- The scrubbing surface of one brush half on a pool robot. The owner renews it by hand with the brush in place.
- Core: a tube 152.5 mm long between two end discs of 70 mm, tapering from 60 to 57.1 mm. Datum: the core's thin end.
- The core has one row of four slots, 5 mm wide and 14.6 mm long, centred 19.1, 57.2, 95.3 and 133.4 mm from the datum. Its wall grows from 1.3 mm at the datum to 4.2 mm.
- Brush axis: 45.5 mm above the pool floor. It turns at 78 rpm, either way.
- A tunnel wall surrounds the brush, about 48 mm from its axis.
- At work the robot is pressed down with 15 N or more, and its tracks must carry most of that: about 1 N per sleeve.
- Tiles, liner, concrete; chlorinated water.
- 80,000 a year, four per robot.

To come off a core between two fixed discs, the sleeve has to open. It is a mat with one lengthwise gap of 1 mm, wrapped round the core and moulded 0.3 mm small in radius so that it grips. Four pairs of barbed tabs along the gap go through the core's slots and hook under its wall, each at the wall's depth there.

Soft TPE of 55 Shore A bends over tile joints and suits moulding in this shape. Twenty rows of fins are moulded to a radius of 46 mm. Stretched onto the core they reach 46.3 mm, about 0.8 mm more than the axis height, so they touch the floor lightly and still pass the tunnel. They thin from 1.8 to 1 mm, and slits cut each row into seven so that pieces bend on their own. The 1 N is an estimate to be tested.

Four jaws draw out radially, the soft fins bend free of them, and the open mat is peeled off the mould's core.

CAD program (CadQuery, mm):

```python
"""Brush sleeve. A finned mat that wraps round the core; the owner unhooks and renews it with the brush in place.
Along z, from the robot's middle; the datum, the core's thin end, is at z = 5.2."""

import math
import cadquery as cq

BRUSH_IN_X = 2.4
BRUSH_OUT_X = 160.5
DISC = 2.8
CORE_R, SLEEVE_R, FIN_R, FINS, FIN_SEGMENTS = 30, 32.5, 46, 20, 7  # as moulded; on the core the fins reach about 0.8 below the tracks, and so press on the floor
FIN_ROOT, FIN_TIP = 1.8, 1  # in TPE of 55 Shore A, so that the four brushes bear about 4 N and the tracks the rest
STRETCH, MAT_SEAM, TABS, TAB_L, TAB_T, TAB_BARB = 0.3, 1, 4, 14, 2, 0.8


def slope(degrees):
    return math.tan(math.radians(degrees))


SLEEVE_X = BRUSH_IN_X + DISC, BRUSH_OUT_X - DISC
CORE_TAPER = (SLEEVE_X[1] - SLEEVE_X[0]) * slope(0.55)
CORE_BORE_R = CORE_R - CORE_TAPER - 1.3
TAB_X = [SLEEVE_X[0] + (k + 0.5) * (SLEEVE_X[1] - SLEEVE_X[0]) / TABS for k in range(TABS)]


def core_bore(x):
    return CORE_BORE_R - CORE_TAPER * (x - SLEEVE_X[0]) / (SLEEVE_X[1] - SLEEVE_X[0])


FIN_X = SLEEVE_X[0] + 1, SLEEVE_X[1] - 1
FIN_SLIT = 1.2
FIN_STEP = (FIN_X[1] - FIN_X[0] + FIN_SLIT) / FIN_SEGMENTS
FIN_L = FIN_STEP - FIN_SLIT


def mat_tab(x):
    """A barbed tab on one edge of the mat; it hooks under the core's wall."""
    near, far, hook = MAT_SEAM / 2, MAT_SEAM / 2 + TAB_T, core_bore(x + TAB_L / 2) - 0.25
    side = [(hook - 3.5, near), (CORE_R, near), (CORE_R, far), (hook, far), (hook, far + TAB_BARB), (hook - 0.6, far + TAB_BARB), (hook - 3.5, near + 1.2)]
    return cq.Workplane("XY", origin=(0, 0, x - TAB_L / 2)).polyline(side).close().extrude(TAB_L)


fin = (
    cq.Workplane("YZ", origin=(SLEEVE_R - 0.2, 0, FIN_X[0] + FIN_L / 2))
    .rect(FIN_ROOT, FIN_L)
    .workplane(offset=FIN_R - SLEEVE_R + 0.2)
    .rect(FIN_TIP, FIN_L - 2 * 0.2)
    .loft(ruled=True)
)
fins = cq.Workplane("XY").newObject([
    fin.translate((0, 0, k * FIN_STEP)).rotate((0, 0, 0), (0, 0, 1), 360 * (n + 0.5) / FINS).val()
    for n in range(FINS) for k in range(FIN_SEGMENTS)
])
seam = cq.Workplane("XY", origin=(0, 0, SLEEVE_X[0])).box(
    FIN_R, MAT_SEAM, SLEEVE_X[1] - SLEEVE_X[0], centered=(False, True, False)
)

sleeve = (
    cq.Workplane("XZ")
    .polyline([(CORE_R - CORE_TAPER - STRETCH, SLEEVE_X[0]), (SLEEVE_R, SLEEVE_X[0]), (SLEEVE_R, SLEEVE_X[1]), (CORE_R - STRETCH, SLEEVE_X[1])])
    .close()
    .revolve(360, (0, 0, 0), (0, 1, 0))
    .union(fins)
    .cut(seam)
)
for x in TAB_X:
    sleeve = sleeve.union(mat_tab(x)).union(mat_tab(x).mirror("XZ"))

result = sleeve
```
